This panel closes the left end of a tall indoor storage cabinet, 400 mm deep and 1,850 mm high, and its outside is on show. Measure from its outer face, the front plane and the floor. Plinth and header lie flush with the front and end 20.8 mm in. The edges of two sliding doors come to 10.6 mm in, the nearer door's face 15 mm back, and must stay hidden. The back panel's inner face lies 394 mm back and its edge 21 mm in; its M4 screws sit 29 mm in, at heights of 350, 950 and 1,550 mm, and their 3.1 mm heads must not touch the wall. They screw into nuts with 22 x 11 mm tabs, which are welded to this panel. Two shelf uprights, spot welded to the panel's inside and centred 100 and 350 mm back, each bring 490 N down into the panel. The works needs 20,000 a year.

The section can be the same from floor to roof, so I roll form it from 0.6 mm DC01 steel and powder coat it. Strength is no issue: 980 N over 400 x 0.6 mm is about 4 MPa. Sheet this thin buckles long before it yields, and a bare flat 400 mm wide would do so at about 1.7 MPa. But the welded uprights leave no flat wider than about 210 mm, and that holds to about 6 MPa. The folds are there for stiffness and to meet the neighbours.

At the front, the sheet turns in to make a 20 mm post, then back by 12 mm. The post covers the door edges by 9.4 mm, and its return stops 3 mm short of the nearer door's face.

At the rear, the sheet turns in 20 mm, steps forward 6 mm and ends in a 16 mm lip. The back lies on that lip: 0.6 mm of sheet and a 3.1 mm screw head fit inside the 6 mm rebate. The lip has three 4.5 mm holes for the M4 screws, and their nuts are welded to its front face. They are the only holes in the panel. Nothing in the cabinet needs an opening in the outer face, and even a small slot there would show.

CAD program (FreeCAD, mm):

```python
"""Left side. The outer face is y = 0 and the floor z = 0; x = 0 is at mid-depth, so the front plane is x = 200."""

import FreeCAD as App
import Part
from FreeCAD import Vector

WIDTH, DEPTH, HEIGHT = 900, 400, 1850
POST = 20
RETURN = 12
THIN = 0.6
REBATE, BACK_LIP = 6, 16  # the back and its screw heads lie in a rebate
FRONT, REAR, INNER = DEPTH / 2, REBATE - DEPTH / 2, WIDTH / 2 - POST
M4_CLEAR = 4.5
BACK_Z = 950
POST_SCREW_Y, POST_SCREW_Z = INNER - 9, (-600, 0, 600)


def bend(sheet, corners, radius):
    """Round the upright edges of the sheet at the corners."""
    edges = []
    for x, y in corners:
        middle = Vector(x, y, HEIGHT / 2)
        edges.append(min(sheet.Edges, key=lambda e: e.CenterOfMass.distanceToPoint(middle)))
    return sheet.makeFillet(radius, edges)


# Both faces of the folded sheet, from the rear lip to the front return
points = [
    (REAR, POST + BACK_LIP),
    (REAR, POST),
    (-FRONT, POST),
    (-FRONT, 0),
    (FRONT, 0),
    (FRONT, POST),
    (FRONT - RETURN, POST),
]
inside = [
    (REAR + THIN, POST + BACK_LIP),
    (REAR + THIN, POST - THIN),
    (THIN - FRONT, POST - THIN),
    (THIN - FRONT, THIN),
    (FRONT - THIN, THIN),
    (FRONT - THIN, POST - THIN),
    (FRONT - RETURN, POST - THIN),
]

# Side panel with a post at the front and a rebate at the rear
outline = [Vector(x, y, 0) for x, y in points + inside[::-1] + points[:1]]
panel = Part.Face(Part.makePolygon(outline)).extrude(Vector(0, 0, HEIGHT))

# The fold at the rear lip turns the other way
panel = bend(panel, [inside[1]] + points[2:6], 2 * THIN)
panel = bend(panel, [points[1]] + inside[2:6], THIN)

screw_holes = [
    Part.makeCylinder(
        M4_CLEAR / 2,
        4 * THIN,
        Vector(REAR - 2 * THIN, WIDTH / 2 - POST_SCREW_Y, BACK_Z + z),
        Vector(1, 0, 0),
    )
    for z in POST_SCREW_Z
]

result = panel.cut(screw_holes)
Part.show(result)
```
